- Holds an emergency stop switch, a charging socket and a cooling fan at the rear of an electric vehicle. It stays in place, fully wired, when the cover behind it is pulled off.
- Datum: the deck's top, the centreline, and this part's rear face. The cover's wall is 1 mm behind that face, with a 44 mm port round each neck and slots behind the fan; its roof is 193 mm above the deck.
- Deck threads: two M6, 20 mm ahead of the rear face, 45 mm each side of centre.
- Stop switch and socket: 22 mm threaded necks that point rearward, 70 mm up, 86 mm left and right.
- Fan: 120 mm square, 25 mm deep, on the front face, centre 115 mm up, four M4 fixings on a 105 mm square. It draws air in from behind.
- A slap on the stop button: 100 N forward.
- Damp air.
- 40 a year.

All three devices need one upright wall that doesn't depend on the cover. I fold it from a single 3 mm sheet of 5052-H32: a wall 216 mm wide and 180 mm high, with a 38 mm foot turned forward onto the deck.

The height leaves 5 mm of metal above the fan and 13 mm under the cover's roof. The width takes the stop switch and the socket outside the fan's frame.

A slap of 100 N at 70 mm bends the foot of the wall with 7 N·m. The button is 22 mm from the wall's left edge, so the load spreads at 45° over only 22 + 70 = 92 mm of the foot. The section modulus there is 92 × 3² / 6 = 138 mm³ and the stress 51 MPa, a third of the 160 MPa at which 5052-H32 yields. The button gives by a millimetre or two, and the wall springs back.

The fan's opening is 114 mm. Its four 4 mm holes take press-in studs, so the fan's nuts are tightened from the front, where there is room. The 22.5 mm holes fit the necks. The two foot screws are reached below the fan, whose frame ends 55 mm above the deck.

CAD program (build123d, mm):

```python
"""Switch panel. x forward, y left from the centreline, z up; the deck's top is at z = 330, the panel's rear face at x = -553."""

import math
from build123d import *

LEFT, RIGHT = 1, -1
HANDS = {LEFT: "left", RIGHT: "right"}
CLEAR = {3: 3.4, 4: 4.5, 5: 5.5, 6: 6.6, 8: 9, 10: 11}  # clearance holes, ISO 273
DECK_Z = 330
SHEET_T = 3
SHEET_R = 4
SKIN_T = 2
PANEL_HOLE = 22.5
HOOD_REAR = -556
FAN_Z = 445
FAN_SCREWS = 105
FAN_PORT = 114
STOP_AT = (86, 400)
SOCKET_AT = (-86, 400)
PANEL_X, PANEL_Y, PANEL_TOP, PANEL_FOOT = HOOD_REAR + SKIN_T + 1, 108, 510, 38
PANEL_SCREWS = [(PANEL_X + 20, hand * 45) for hand in HANDS]


def side(y):
    """The plane at y; it is drawn in x and z, and extrudes toward -y."""
    return Plane.XZ.offset(-y)


def front(x):
    return Plane.YZ.offset(x)


def level(z):
    return Plane.XY.offset(z)


def outline(*corners, bevel=False):
    """A face through corners (u, v), or (u, v, size) where the corner is rounded or bevelled."""
    spots, ends = [Vector(c[0], c[1]) for c in corners], []
    for k, corner in enumerate(corners):
        here, size = spots[k], corner[2] if len(corner) > 2 else 0
        back, on = (spots[k - 1] - here).normalized(), (spots[(k + 1) % len(spots)] - here).normalized()
        half = math.radians(back.get_angle(on)) / 2
        reach = size if bevel or not size else size / math.tan(half)
        ends.append((here + back * reach, here + (back + on).normalized() * (size / math.sin(half) - size) if size else None, here + on * reach))
    edges = []
    for (start, middle, end), (following, _, _) in zip(ends, ends[1:] + ends[:1]):
        if middle is not None:
            edges.append(Edge.make_line(start, end) if bevel else Edge.make_three_point_arc(start, middle, end))
        if (following - end).length > 1e-6:
            edges.append(Edge.make_line(end, following))
    face = Face(Wire(edges))
    return face if face.normal_at().Z > 0 else -face


def folded(points, t, r):
    """The section of a folded sheet: points run along one face, the metal lies to their left, r is the inside radius."""
    spots = [Vector(p) for p in points]
    ways = [(b - a).normalized() for a, b in zip(spots, spots[1:])]
    near, far = [], []
    for spot, before, after in zip(spots, ways[:1] + ways, ways + ways[-1:]):
        turn, mean = before.cross(after).Z, before + after
        other = spot + Vector(-mean.Y, mean.X) * (t / (1 + before.dot(after)))
        radii = (0, 0) if abs(turn) < 1e-9 else (r + t, r) if turn > 0 else (r, r + t)
        near.append((spot.X, spot.Y, radii[0]))
        far.append((other.X, other.Y, radii[1]))
    return outline(*near, *far[::-1])


def pierce(plane, d, *points, reach=8):
    """Round holes through the wall of the open piece that lies on the plane."""
    with Locations(*[plane.location * Pos(*p) for p in points]):
        Cylinder(d / 2, 2 * reach, mode=Mode.SUBTRACT)


FAN_HOLES = [(u * FAN_SCREWS / 2, FAN_Z + v * FAN_SCREWS / 2) for u in (-1, 1) for v in (-1, 1)]

with BuildPart() as panel:
    with BuildSketch(side(0)):
        add(folded([(PANEL_X, PANEL_TOP), (PANEL_X, DECK_Z), (PANEL_X + PANEL_FOOT, DECK_Z)], SHEET_T, SHEET_R))
    extrude(amount=PANEL_Y, both=True)
    pierce(front(PANEL_X), PANEL_HOLE, STOP_AT, SOCKET_AT)
    pierce(front(PANEL_X), FAN_PORT, (0, FAN_Z))
    pierce(front(PANEL_X), 4, *FAN_HOLES)
    pierce(level(DECK_Z), CLEAR[6], *PANEL_SCREWS)

result = panel.part
```
